A 2 m rotating brush is built on a square tube of aluminium 6061, 80 mm outside with a 2.5 mm wall. Each end of the tube needs an insert that carries a bolted steel shaft stub.

With the insert's outer face as datum, the tube stops 5 mm behind it. The stub has a flange 6 mm thick, a pilot 20 mm in diameter and 20 mm long, and four M8 x 20 bolts on a 48 mm square.

Foam rings with 80 mm square holes slide on over the end, so nothing may stand outside the tube's outline. The two stubs must run in line. Peak torque is 75 N m, reversing, at 85 rpm, in constant wet. We use two in each of 30 machines a year.

The insert has to be welded, yet the weld may not rise above the 80 mm outline. So I mill three steps in a block of 6061-T6, which welds to the tube. A 74.8 mm plug enters the 75 mm bore until it is 30 mm behind the face. A 77 mm neck follows, then an 80 mm collar. Between the collar and the tube's end this leaves a groove 2.5 mm wide and 1.5 mm deep, and the weld lies in it.

Welding pulls the tube out of line. The face, the 20 mm pilot bore and the threads are therefore finished afterwards, in line with the other end. The bore has a 0.5 mm lead-in for the pilot.

The bolts sit 34 mm from the axis, so 75 N m puts about 550 N on each, which the flange's friction carries. Past the 6 mm flange, 14 mm of thread engages: 1.75 diameters, sound in aluminium.

The model, in CadQuery:

```python
"""Brush tube end. Its weld lies in a groove behind the face. Face, pilot and threads are cut after welding, in line with the other end's."""

import cadquery as cq

LEAD_IN = 0.5
WELD_GAP = 0.2
CORE, CORE_WALL, CORE_PLUG_L, CORE_BOLTS = 80, 2.5, 30, 48
CORE_COLLAR, CORE_GROOVE, CORE_NECK = 5, 2.5, 77  # the tube end's shoulder, and the groove that takes its weld
PILOT_D = 20
CORE_STEPS = ((CORE, CORE_COLLAR - CORE_GROOVE), (CORE_NECK, CORE_COLLAR), (CORE - 2 * CORE_WALL - WELD_GAP, CORE_PLUG_L))  # side, and depth from the face

end = cq.Workplane("XY")
for side, depth in CORE_STEPS:
    end = end.union(cq.Workplane("XY").rect(side, side).extrude(-depth).edges("|Z").fillet(2 * CORE_WALL))

end = (
    end.faces(">Z").workplane(origin=(0, 0, 0))
    .hole(PILOT_D)
    .rarray(CORE_BOLTS, CORE_BOLTS, 2, 2)
    .hole(8)  # M8
)
end = end.faces(">Z").edges(cq.selectors.RadiusNthSelector(-1)).chamfer(LEAD_IN)

result = end
```
